- Closes the cable room in the underside of a robot's base, against dirt and damage to the cables. It carries no load.
- Datum: centre of the base, x and y in the plane of the floor, seen from below.
- It lies in a round recess, Ø241 and 7 mm deep from the floor face. The room's opening inside it is up to Ø216.
- The recess floor has six M5 threads on Ø228, the first on +x.
- Nothing may touch the floor, screw heads included.
- Condensate must get out of the room. A channel 12 mm wide and 4 mm deep leads from the recess under the foot, along −y.
- Indoor workshop floor, dust and the odd splash.
- 400 a year.

A flat disc is enough, because it only has to cover the opening. It is laser-cut from 3 mm S235, which needs no tooling, and painted against the damp floor.

At Ø240 it drops into the recess with 0.5 mm all round and rests on a ledge about 12 mm wide. Its outer face then stays 4 mm above the floor. Button-head M5 screws are 2.75 mm high, so they clear the floor by more than 1 mm.

The six holes are Ø5.5. A Ø8 drain hole sits 95 mm from the centre on −y: inside the room's opening, so water reaches it, and on the channel's side, so it runs straight out.

The model, in CadQuery:

```python
"""Closing plate. z = 0 is its inner face, on the recess floor 7 mm above the workshop floor; z points down."""

import cadquery as cq

CLEARANCE = 5.5  # M5
SHEET = 3
BOTTOM_D = 240
WEEP_Y = 95
WEEP_D = 8
BOTTOM_PCD, BOTTOM_COUNT = 228, 6

plate = (
    cq.Workplane("XY")
    .circle(BOTTOM_D / 2)
    .polarArray(BOTTOM_PCD / 2, 0, 360, BOTTOM_COUNT)
    .circle(CLEARANCE / 2)
    .moveTo(0, -WEEP_Y)
    .circle(WEEP_D / 2)
    .extrude(SHEET)
)

result = plate
```
